The rod joins an air piston to two gripper levers and pulls with up to 121 N over a 3.4 mm stroke. Distances run forward from the front of a 1 mm washer (6.1 mm hole) that it clamps against the piston, jaws open: behind that face a 6 mm seat, 4 mm deep in all, takes its end with an M3 screw and a 4.5 × 1 mm O-ring; ahead, a bumper of 7.7 mm bore must be held at the washer, a 6.02 mm bush lies from 1.5 to 4.3 mm, then a 6 mm lip seal, then a 6 mm guide hole from 6.7 to 17.5 mm. At 14.4 mm a 2.5 mm cross pin, 5.8 mm long, carries two lever forks, each 1.25 mm thick and 5 mm wide, 2.8 mm across the pair with the gap between them; the rod is inserted through the seal, and 5,000 are needed a year.

A slim round part with a fine running surface calls for turning and grinding. 303 stainless machines freely and does not rust under the seal.

The running diameter is 5.97 mm, for 0.03 to 0.06 mm of play in the guide hole. A collar 8 × 1 mm clamps the washer and holds the bumper.

The front is slotted 3.2 mm wide and 6 mm deep for the forks and cross-reamed to 2.52 mm for the pin. Beside that hole about 3.3 mm² of metal is left, so the pull gives 121/3.3 = 37 MPa.

The slot's floor would present a sharp edge to the seal's lip during insertion. The rod is therefore necked to 5.2 mm there, with a 20° ramp for the lip to climb. The nose tapers over 0.8 mm for the same reason.

The part in CadQuery (millimetres):

```python
"""Piston rod.

Origin: the middle of its rear end, 3.8 mm behind the washer's front; Z runs forward.
BORE_END and the sizes in _X count from the gripper's rear face, 25 mm behind the washer's front.
"""

from math import asin, degrees, radians, tan
import cadquery as cq

M3 = (3, 0.5, 2.5)
DRILL_ANGLE = 118
TAP_RUN_OUT = 2  # pitches of drilled hole under a blind thread
LEAD_IN = 0.3  # at mouths and ends that are fitted together
BORE_END = 26.5
BORE_LEAD_ANGLE = 30
SEAL_RAMP_ANGLE = 20
RECESS_WIDTH = 3.2
BUMPER_THICK = 1.5
ROD_D = 5.97
ROD_SPIGOT, ROD_THREAD_DEPTH = 3.8, 6.7
ROD_TIP_D, ROD_TIP, ROD_TIP_CHAMFER = 4.5, 1.3, 0.15  # carries an O-ring 4.5 x 1, which shuts the air off from the screw's hole
COLLAR_D, COLLAR_THICK = 8, 1
ROD_NOSE, ROD_NOSE_LEAD = 2.6, 0.8  # beyond the cross pin; its lead for the rod seal
ROD_SLOT_DEPTH = 6
ROD_NECK_D, ROD_NECK = 5.2, 0.4  # sinks the slot's floor under the rod seal's lip
CROSS_PIN_HOLE, CROSS_PIN_MOUTH = 2.52, 3  # slip fit
PIVOT_X = 38.6
PIVOT_Z = 10
LEVER_ARM = 9  # pivot to ball end
FORK_LAG = 5  # degrees past square to the ball arm
JAW_TRAVEL = 3
LEVER_SWING = degrees(asin(JAW_TRAVEL / 2 / LEVER_ARM))
CROSS_PIN_X = PIVOT_X + PIVOT_Z * tan(radians(LEVER_SWING - FORK_LAG))
BUMPER_X = BORE_END - BUMPER_THICK
ROD_X = BUMPER_X - ROD_SPIGOT
ROD_LENGTH = CROSS_PIN_X + ROD_NOSE - ROD_X


def point_length(d):
    """The height of a twist drill's point."""
    return d / 2 / tan(radians(DRILL_ANGLE / 2))


def drilled_depth(thread, depth):
    """How deep the tap drill's full diameter goes under a blind thread."""
    return depth + TAP_RUN_OUT * thread[1]


def ramp(rise, angle):
    """The length of a slope that rises so far at that angle to the axis."""
    return rise / tan(radians(angle))


def turned(profile):
    """A solid of revolution about Z from (radius, z) corners."""
    return cq.Workplane("XZ").polyline(profile).close().revolve(360, (0, 0, 0), (0, 1, 0))


def tapped_hole(thread, depth):
    """A blind tapped hole that goes up from z = 0."""
    major, _, core = thread
    drilled = drilled_depth(thread, depth)
    return turned([(0, 0), (major / 2, 0), (major / 2, depth), (core / 2, depth), (core / 2, drilled), (0, drilled + point_length(core))])


def rod_neck():
    """The neck at the slot's floor as (radius, z); the rod seal's lip climbs its long ramp as the rod goes in."""
    r, neck, floor = ROD_D / 2, ROD_NECK_D / 2, ROD_LENGTH - ROD_SLOT_DEPTH
    start, end = floor - ROD_NECK / 2, floor + ROD_NECK / 2
    return [(r, start - ramp(r - neck, SEAL_RAMP_ANGLE)), (neck, start), (neck, end), (r, end + ramp(r - neck, BORE_LEAD_ANGLE))]


r, tip, collar, c = ROD_D / 2, ROD_TIP_D / 2, COLLAR_D / 2, LEAD_IN
rod = turned([(0, 0), (tip - ROD_TIP_CHAMFER, 0), (tip, ROD_TIP_CHAMFER), (tip, ROD_TIP), (r, ROD_TIP), (r, ROD_SPIGOT),
              (collar, ROD_SPIGOT), (collar, ROD_SPIGOT + COLLAR_THICK), (r, ROD_SPIGOT + COLLAR_THICK), *rod_neck(),
              (r, ROD_LENGTH - ROD_NOSE_LEAD), (r - c, ROD_LENGTH), (0, ROD_LENGTH)])
rod = rod.cut(tapped_hole(M3, ROD_THREAD_DEPTH))

# Slot for the levers' forks, and the cross pin's hole
slot_end = cq.Workplane("XZ", origin=(0, 0, ROD_LENGTH))
slot = slot_end.center(0, -ROD_SLOT_DEPTH / 2).rect(RECESS_WIDTH, ROD_SLOT_DEPTH).extrude(collar, both=True)
mouth = slot_end.polygon(4, RECESS_WIDTH + 2 * c).extrude(collar, both=True)
rod = rod.cut(slot).cut(mouth)
for i in (1, -1):
    side = cq.Plane(origin=(i * r, 0, ROD_LENGTH - ROD_NOSE), xDir=(0, 1, 0), normal=(i, 0, 0))
    rod = (
        rod.copyWorkplane(cq.Workplane(side))
        .pushPoints([(0, 0)])
        .cskHole(CROSS_PIN_HOLE, CROSS_PIN_MOUTH, 90, depth=r)
    )

result = rod
```
